Under a robot's lift plate hangs a thin steel skirt that keeps fingers out when the plate is up. This part joins the two, and the skirt must come off the plate for repair.

Coordinates in mm are from the robot's middle, x toward the rear.

- The plate's underside runs from x = -470 to 353 and is 608 wide, but 486 wide between x = ±234. Round ears of R40 stand at (±293, ±287).
- M5 screws come down through the plate at (-460, 0), (344, 0), and at ±y: (-460, 242), (-432, 290), (-352, 290), (-244, 290), (-244, 249), (-198, 229), (0, 229), (198, 229), (244, 249), (344, 243). They reach 6.5 below it.
- The skirt is 1.2 thick, its outer face 2.5 inside the plate's edge, but 1.5 inside it round the ears.
- Lift yokes under the plate fill x = ±(257 to 329) out to y = ±191, then taper to x = ±(275 to 311) at y = ±276.
- 50 a year.

The skirt is too thin to hold a thread, so it is welded to a ring that the plate's screws can grip. The ring is one laser-cut piece of 6.35 mm S235. That depth gives an M5 thread nearly eight turns and uses the whole reach of the screws.

The outer edge runs 1 mm inside the plate's edge, so it stays hidden and cannot catch. The ring is 20 mm wide. That leaves room for the screws and for the skirt's weld, and passes the rear yoke with 3 mm to spare.

Round the ears the edge swells to R39, so that the skirt can be carried round them too.

Cutting the ring in one piece keeps all 22 threads in step with the plate's holes. Threads are tapped before the skirt is welded on, while the ring still lies flat.

The model, in CadQuery:

```python
"""Skirt flange."""

import cadquery as cq

PLATE_6 = 6.35
LIFT_FRONT = -470
LIFT_REAR = 353
LIFT_HALF_W = 304
WAIST_X = 234
WAIST_Y = 243


def both(*points):
    """Points and their mirror images about the long axis."""
    return [(x, side * y) for x, y in points for side in ((-1, 1) if y else (1,))]


def four(x, y):
    return both((-x, y), (x, y))


JACK_X = 293
CONE_Y = 287
CONES = four(JACK_X, CONE_Y)
SKIRT_SCREWS = both((-460, 0), (-460, 242), (-432, 290), (-352, 290), (-244, 290), (-244, 249), (-198, 229), (0, 229), (198, 229), (244, 249), (344, 243), (344, 0))
CONE_FLANGE_D = 80
SKIRT_FLANGE_W = 21
SKIRT_BEND_R = 3


def flipped(points):
    """Points of the plan, as seen from below."""
    return [(x, -y) for x, y in points]


def lift_half(inset=0):
    """The left half of the lift plate's edge, from front to rear, so much further in."""
    front, rear, side, x, y = LIFT_FRONT + inset, LIFT_REAR - inset, inset - LIFT_HALF_W, WAIST_X + inset, inset - WAIST_Y
    return [(front, side), (-x, side), (-x, y), (x, y), (x, side), (rear, side)]


def lift_plate(inset, waist_r, corner_r=3):
    half = lift_half(inset)
    return (
        cq.Workplane("XY")
        .polyline(half + flipped(half)[::-1])
        .close()
        .extrude(PLATE_6)
        .edges("|Z")
        .filter(lambda e: abs(abs(e.Center().y) + half[2][1]) < 0.01)
        .fillet(waist_r)
        .edges("|Z")
        .filter(lambda e: abs(abs(e.Center().y) + half[0][1]) < 0.01)
        .fillet(corner_r)
    )


cone_flanges = cq.Workplane("XY").pushPoints(CONES).circle(CONE_FLANGE_D / 2 - 1).extrude(PLATE_6)

flange = (
    lift_plate(1, SKIRT_BEND_R)
    .union(cone_flanges)
    .cut(lift_plate(SKIRT_FLANGE_W, 8))
    .faces(">Z")
    .workplane(origin=(0, 0, PLATE_6))
    .pushPoints(SKIRT_SCREWS)
    .hole(5)
)

result = flange
```
